Each of a toy's two motors drives its wheel through a right-angle gear pair. This is the small gear on the motor shaft. Distances run along the shaft from the motor's mounting face.

- Shaft: 2 mm across, 9.5 mm long, with a knurl 0.05 mm proud. The motor's boss ends at 1.6 mm.
- Mate: a 32-tooth nylon crown gear, module 0.5, 20° pressure angle. Its axis crosses the shaft's line at 12 mm.
- The crown's teeth lie between 3.0 and 4.1 mm, with tips 2.25 mm and roots 3.4 mm from the shaft's axis.
- The crown's hub starts at 9.9 mm.
- Ratio 3.2:1.
- About 9,400 rpm unloaded, and about 2 mN m when the motor stalls.
- Greased, in a closed case, quiet enough for a living room.
- 200,000 a year, fitted by a simple press from either end.

The ratio against 32 teeth gives ten teeth. The load is slight: 2 mN m at a 2.5 mm pitch radius is 0.8 N. Acetal carries that, runs quietly on nylon, and can be moulded with its teeth finished. A cut brass pinion would add cost 200,000 times.

Ten standard teeth would be undercut, so the profile is shifted out by 0.4 module. That also puts the root at a radius of 2.07 mm and leaves 1.1 mm of wall round the bore. The tips reach 3.12 mm and clear the crown's roots by almost 0.3 mm.

The bore is 1.96 mm, a press fit on the shaft, and the knurl bites into it. The gear is 4.3 mm long, far more than the 1.1 mm of mesh needs, because the length is there for grip. Both ends of the bore have a 0.25 mm lead-in, so it can be pressed on either way round.

The part in CadQuery (millimetres):

```python
"""Pinion. z runs along the shaft, away from the motor; z = 0 is the gear's near end, 2.4 mm from the motor's mounting face."""

from math import acos, cos, pi, radians, sin, tan
import cadquery as cq

BITE = 0.04  # press fits, on the diameter
SHAFT_D = 2
PINION_TEETH = 10
FINE = 0.5
SHIFT = 0.4
BACKLASH = 0.12
PRESSURE = radians(20)
PINION_L = 4.3
PINION_LEAD = 0.25


def involute(angle):
    return tan(angle) - angle


def half_tooth(module, teeth, shift, thinning, r):
    """Half the angle of an involute tooth at radius r."""
    base = module * teeth / 2 * cos(PRESSURE)
    thick = module * (pi / 2 + 2 * shift * tan(PRESSURE)) - thinning
    return thick / (module * teeth) + involute(PRESSURE) - involute(acos(min(base / r, 1)))


def spur(module, teeth):
    """A spur gear's outline with a tooth on +x. Pinions are shifted out; the wheels are shifted in and carry the backlash."""
    pinion = teeth == PINION_TEETH
    shift, thinning = (SHIFT, 0) if pinion else (-SHIFT, BACKLASH)
    pitch = module * teeth / 2
    tip, root = pitch + module * (shift + (0.85 if pinion else 1)), pitch + module * (shift - 1.25)
    start = max(root, pitch * cos(PRESSURE))
    middle = (start + tip) / 2

    def point(k, side, r):
        angle = 2 * pi * k / teeth + side * half_tooth(module, teeth, shift, thinning, r)
        return r * cos(angle), r * sin(angle)

    outline = cq.Workplane("XY").moveTo(*point(0, -1, root))
    for k in range(teeth):
        if k > 0:
            outline = outline.lineTo(*point(k, -1, root))
        if start > root:
            outline = outline.lineTo(*point(k, -1, start))
        outline = (
            outline.threePointArc(point(k, -1, middle), point(k, -1, tip))
            .lineTo(*point(k, 1, tip))
            .threePointArc(point(k, 1, middle), point(k, 1, start))
        )
        if start > root:
            outline = outline.lineTo(*point(k, 1, root))
    return outline.close()


pinion = (
    spur(FINE, PINION_TEETH)
    .extrude(PINION_L)
    .faces(">Z")
    .workplane()
    .hole(SHAFT_D - BITE)
    .edges()
    .filter(lambda e: e.IsClosed())
    .chamfer(PINION_LEAD)
)

result = pinion
```
